Design the piece that closes the foot of a stamp's right column and carries the return spring. A mirrored one serves the left.

Heights are from the paper, x is outward from the stamp's middle, y from its middle plane to the rear.

- Spring: 4.4 mm outside, 0.5 wire, axis at x 42.5, y 5.4, foot at height 3. It is 116 mm long at rest and 71.5 fully pressed, with 4.3 to 9.5 N.
- The spring runs up a bore in the handle's leg. The bore's mouth drops from height 49 to 4.5.
- That leg is 18.6 deep, centred on y 0.
- Catches in the column: x 38.2 to 46, inner edges at y ±11.3, tops at height 12.
- Steel skin: outer face at x 48; notch 29.8 deep from x 39.4 outward, up to height 11.8; underside at height 2.
- Rubber feet, x 35.7 to 41.2, begin at y ±21.5.
- It goes in from below, without tools, and stays clear of the paper.
- 100,000 a year.

The spring never stops pushing this piece out, so it hangs on two snap arms that hook over the column's catches. I mould it in acetal, which stands the bending. An arm is 1.5 mm thick and 9.1 mm long to its barb, and gives way 0.8 mm: 1.5 x 1.5 x 0.8 / 9.1² = 2.2% strain.

The leg comes down between the arms. Their tips are bevelled inside, so that an arm bent inward by the load can't catch the leg's foot.

A spring this slender needs guiding. A post, 3.2 mm thick at its foot and tapered, rises to height 66. At rest it reaches 17 mm into the leg's bore; fully pressed, the spring's top is still 8.5 mm above it.

The outer wall fills the skin's notch, and a flange lies under the skin between the feet. The sole is drawn 0.5 mm off the paper; the spring takes up the 0.1 mm of play between barbs and catches, which leaves 0.4 mm. Openings under the barbs let the mould form them without slides.

The part in FreeCAD (millimetres):

```python
"""Spring seat."""

from math import radians, tan

import FreeCAD as App
import Part
from FreeCAD import Vector

DRAFT, PLAY, SNUG = 0.6, 0.2, 0.1  # draft in degrees; play where pieces run, and where they only seat
SHEET = 1
FOOT_W, FOOT_D, FOOT_T, FOOT_Y = 5.5, 8, 2, 25.5
BASE_X = 48
BASE_Y = 30
FLOOR, LINING_X = FOOT_T + SHEET, BASE_X - SHEET
OPENING_X = 35.5
NOTCH_R = 1.5
SEAT_X, SEAT_Y, SEAT_TOP, SEAT_IN, SOLE_Z, SEAT_CATCH = 49, 14.7, 11.6, 39.6, 0.5, 12
CATCH_Y, CATCH_H, BARB, CLIP_T, CLIP_X, CLIP_Y = 11.3, 2.5, 0.8, 1.5, (42, 46), 11.2  # snap arms and the column's catches
LEAD_IN = (0.6, 3)  # across and along the stroke; on the tips of a seat's arms, which the leg's foot passes
YOKE_Y = 9.3
SPRING_X = 42.5
SPRING_Y = 5.4
POST_TOP = 66
POST_DRAFT = 0.5
SPRING_D = 4.4
SPRING_WIRE = 0.5

X, Y, Z = Vector(1, 0, 0), Vector(0, 1, 0), Vector(0, 0, 1)


def lean(depth):
    return depth * tan(radians(DRAFT))


def rounded(box, radius, axis):
    """Fillet the edges of a box that run along axis."""
    edges = [e for e in box.Edges if abs(e.tangentAt(e.FirstParameter).dot(axis)) > 0.9]
    return box.makeFillet(radius, edges)


def prism(points, along):
    return Part.Face(Part.makePolygon(points + [points[0]])).extrude(along)


def drafted(x_min, x_max, y, z, height):
    """Block that narrows away from z, upwards or, with a negative height, downwards."""
    depth = abs(height)
    d = lean(depth)
    block = Part.makeWedge(x_min, 0, -y, -y + d, x_min + d, x_max, depth, y, y - d, x_max - d)
    return block.rotated(Vector(), X, 90 if height > 0 else -90).translated(Vector(0, 0, z))


foot_y = FOOT_Y - FOOT_D / 2 - PLAY
foot = Part.makeBox(FOOT_W, 2 * foot_y, FOOT_T - SOLE_Z, Vector(OPENING_X + PLAY, -foot_y, SOLE_Z))
sole = rounded(
    Part.makeBox(SEAT_X - SEAT_IN, 2 * SEAT_Y, FLOOR - SOLE_Z, Vector(SEAT_IN, -SEAT_Y, SOLE_Z)), 1, Z
)

# walls with draft: two crossed blocks and a quarter cone in each corner
wall_top = SEAT_TOP + 3
wall_h = wall_top - FLOOR
wall_lean = lean(wall_h)
corner_r = 1
x_min, x_max, corner_y = CLIP_X[0] + corner_r, SEAT_X - corner_r, SEAT_Y - corner_r
along_x = prism(
    [
        Vector(x_min, -SEAT_Y, FLOOR),
        Vector(x_min, SEAT_Y, FLOOR),
        Vector(x_min, SEAT_Y - wall_lean, wall_top),
        Vector(x_min, -SEAT_Y + wall_lean, wall_top),
    ],
    X * (x_max - x_min),
)
along_y = prism(
    [
        Vector(CLIP_X[0], -corner_y, FLOOR),
        Vector(SEAT_X, -corner_y, FLOOR),
        Vector(SEAT_X - wall_lean, -corner_y, wall_top),
        Vector(CLIP_X[0] + wall_lean, -corner_y, wall_top),
    ],
    Y * (2 * corner_y),
)
corner = Part.makeCone(corner_r, corner_r - wall_lean, wall_h, Vector(), Z, 90)
corners = [
    corner.rotated(Vector(), Z, angle).translated(Vector(x, y, FLOOR))
    for x, y, angle in [
        (x_max, corner_y, 0),
        (x_min, corner_y, 90),
        (x_min, -corner_y, 180),
        (x_max, -corner_y, 270),
    ]
]
walls = along_x.multiFuse([along_y] + corners).removeSplitter()
inside = drafted(SEAT_IN, LINING_X, SEAT_Y - 1.6, wall_top, -wall_h)

# the outer wall fills the notch in the skin; two lugs rise behind it
skin = SEAT_X - LINING_X + PLAY
notch = rounded(
    Part.makeBox(skin, 2 * SEAT_Y, SEAT_TOP + FLOOR, Vector(LINING_X - PLAY, -SEAT_Y, -FLOOR)), NOTCH_R, X
)
above = Part.makeBox(
    skin, 2 * BASE_Y, 2 * SEAT_TOP - FLOOR, Vector(LINING_X - PLAY, -BASE_Y, FLOOR)
).cut(notch)
bevel = prism(
    [
        Vector(SEAT_X, -SEAT_Y, SEAT_TOP - 2.5),
        Vector(SEAT_X, -SEAT_Y, SEAT_TOP),
        Vector(BASE_X, -SEAT_Y, SEAT_TOP),
    ],
    Y * (2 * SEAT_Y),
)

# spring guide
post_r = (SPRING_D - 2 * SPRING_WIRE - PLAY) / 2
post_h = POST_TOP - FLOOR
post = Part.makeCone(
    post_r, post_r - post_h * tan(radians(POST_DRAFT)), post_h, Vector(SPRING_X, SPRING_Y, FLOOR)
)

# snap arm that rises from the floor; its barb catches at tip
tip = SEAT_CATCH + SNUG
top = tip + CATCH_H
back = lean(top - FLOOR)
clip_width = CLIP_X[1] - CLIP_X[0]
lead_in = prism(
    [
        Vector(CLIP_X[0], y, z)
        for y, z in [(YOKE_Y, top - LEAD_IN[1]), (CLIP_Y - CLIP_T + LEAD_IN[0], top), (YOKE_Y, top)]
    ],
    X * clip_width,
)
clip_sides = drafted(CLIP_X[0] + SNUG, CLIP_X[1] - SNUG, SEAT_Y, FLOOR, 2 * SEAT_CATCH - FLOOR)
clip = prism(
    [
        Vector(CLIP_X[0], y, z)
        for y, z in [
            (CLIP_Y - CLIP_T - back, FLOOR),
            (CLIP_Y - back, FLOOR),
            (CLIP_Y, tip),
            (CATCH_Y + BARB, tip),
            (CATCH_Y + BARB, tip + 0.5),
            (CLIP_Y - 0.3, top),
            (CLIP_Y - CLIP_T, top),
        ]
    ],
    X * clip_width,
)
clip = clip.cut(lead_in).common(clip_sides)
barb_window = Part.makeBox(
    clip_width,
    CATCH_Y + BARB + 0.3 - (CLIP_Y - back),
    FLOOR - SOLE_Z,
    Vector(CLIP_X[0], CLIP_Y - back, SOLE_Z),
)

seat = foot.fuse(sole).fuse(walls)
seat = seat.cut(inside).cut(above).cut(bevel)
seat = seat.fuse(post).fuse(clip).fuse(clip.mirror(Vector(), Y))
seat = seat.cut(barb_window).cut(barb_window.mirror(Vector(), Y))

result = seat.removeSplitter()
Part.show(result)
```
